- A gripper jaw swings on this shaft through 93 degrees. The shaft must turn with the jaw, because its front end shows a switch where the jaw stands.
- Datum: the jaw's middle plane; distances along the axis, front positive.
- Jaw: 17.5 mm wide, 5 mm bore, with a recess 6.5 mm across and 1 mm deep in both faces.
- Bushes, 5 mm bore: from 9.4 to 14.4 mm on both sides, in plates whose outer faces lie at ±21 mm. The plates' holes are 5.3 mm.
- Flag hub: a cap with a 5 mm bore, 2 mm deep. Its floor rests on the shaft's end at 23.5 mm, held by an M3 screw that reaches 3.3 mm into the shaft.
- Load: up to 2,460 N across the axis, shared by both bushes.
- Light dust; 1,200 a year.

Half the load, 1,230 N, acts 4.15 mm from where the jaw's bore begins to hold the shaft. That bends it with 1,230 × 4.15 / 12.1 = 420 MPa, and the bushes need a hard, smooth journal. Stainless 420 gives both: turned, induction hardened, then ground.

Three diameters do the work. The seat in the jaw is 5.02 mm, a press fit. The journals are 4.97 mm, so the rear one slips through the jaw's bore and only the seat presses. A collar, 6 mm across and 1 mm thick, stops in the recess and fixes the depth.

The shaft is 44 mm long. It ends 0.5 mm inside the rear plate's face and stands 2.5 mm out at the front for the hub. The M3 thread there is 4.5 mm deep, and that end stays soft. A centre hole in the rear end supports the shaft on the lathe. A plain 90-degree cone can't: a 60-degree lathe centre touches it only with its point. So the hole is a 60-degree cone, 1.6 mm across, with a 0.8 mm pilot hole beneath. The centre's point reaches 0.8 / tan 30° = 1.4 mm deep, and the pilot hole keeps its full width down to 1.6 mm.

The part in build123d (millimetres):

```python
"""Pivot shaft. Origin: on the end that carries the flag; the shaft runs to -z."""

from math import radians, tan
from build123d import *

EDGE, THREAD_LEAD = 0.3, 0.2  # edge break and lead-in chamfers
DRILL_POINT = 118
PITCH = {2.5: 0.45, 3: 0.5, 4: 0.7, 5: 0.8}
TAP_DRILL = {2.5: 2.05, 3: 2.5, 4: 3.3, 5: 4.2}
TAP_RUN_OUT = 2.5  # pitches of drilled hole under a thread
BODY_D = 42
JAW_W = 17.5
JOURNAL_D = 4.97
SHAFT_SEAT_D = 5.02
COLLAR_D = 6
COLLAR_T = 1
FLAG_STAND_OFF, SHAFT_RECESS = 3.5, 0.5
CENTRE_D, CENTRE_ANGLE = 1.6, 60  # centre hole in the rear end
CENTRE_PILOT_D, CENTRE_DEPTH = 0.8, 1.6  # its pilot hole clears the lathe centre's point
FLAG_THREAD = 3
FLAG_THREAD_DEPTH = 4.5
HUB_FLOOR = 1
FLAG_Y = BODY_D / 2 + FLAG_STAND_OFF
SHAFT_Y = FLAG_Y - HUB_FLOOR
SHAFT_L = SHAFT_Y + BODY_D / 2 - SHAFT_RECESS


def point_length(d):
    """Length of a twist drill's point."""
    return d / 2 / tan(radians(DRILL_POINT / 2))


def drilled_depth(thread, depth):
    """Depth of the tap drill under a blind thread."""
    return depth + TAP_RUN_OUT * PITCH[thread]


def outline(corners):
    """A face through corners (x, y) or (x, y, radius)."""
    with BuildSketch() as flat:
        with BuildLine():
            Polyline(*[corner[:2] for corner in corners], close=True)
        make_face()
        for x, y, *radius in corners:
            if radius:
                fillet(flat.vertices().sort_by_distance((x, y, 0))[0], radius[0])
    return flat.sketch


def hole(*steps, lead=EDGE, pointed=False):
    """A hole along -z, as steps (diameter, depth), with a chamfer at its mouth."""
    mouth = steps[0][0] / 2
    corners = [(0, 0), (mouth + lead, 0)] if lead else [(0, 0)]
    top = lead
    for d, depth in steps:
        corners += [(d / 2, -top), (d / 2, -depth)]
        top = depth
    corners.append((0, -top - pointed * point_length(steps[-1][0])))
    with BuildPart() as tool:
        with BuildSketch(Plane.XZ):
            add(outline(corners))
        revolve(axis=Axis.Z)
    return tool.part


def tapped(thread, depth, lead=EDGE, pointed=True):
    """A blind thread with its tap drill."""
    return hole((thread, depth), (TAP_DRILL[thread], drilled_depth(thread, depth)), lead=lead, pointed=pointed)


collar = SHAFT_Y - JAW_W / 2
journal, seat = JOURNAL_D / 2, SHAFT_SEAT_D / 2
pilot, cone = CENTRE_PILOT_D / 2, (CENTRE_D - CENTRE_PILOT_D) / 2 / tan(radians(CENTRE_ANGLE / 2))
with BuildPart() as shaft:
    with BuildSketch(Plane.XZ):
        add(outline([(0, 0), (journal - EDGE, 0), (journal, -EDGE), (journal, -collar), (COLLAR_D / 2, -collar),
                     (COLLAR_D / 2, -collar - COLLAR_T), (seat, -collar - COLLAR_T), (seat, -collar - JAW_W + COLLAR_T),
                     (journal, -collar - JAW_W), (journal, EDGE - SHAFT_L), (journal - EDGE, -SHAFT_L),
                     (CENTRE_D / 2, -SHAFT_L), (pilot, cone - SHAFT_L), (pilot, CENTRE_DEPTH - SHAFT_L),
                     (0, CENTRE_DEPTH + point_length(CENTRE_PILOT_D) - SHAFT_L)]))
    revolve(axis=Axis.Z)
    add(tapped(FLAG_THREAD, FLAG_THREAD_DEPTH, lead=THREAD_LEAD), mode=Mode.SUBTRACT)

result = shaft.part
```
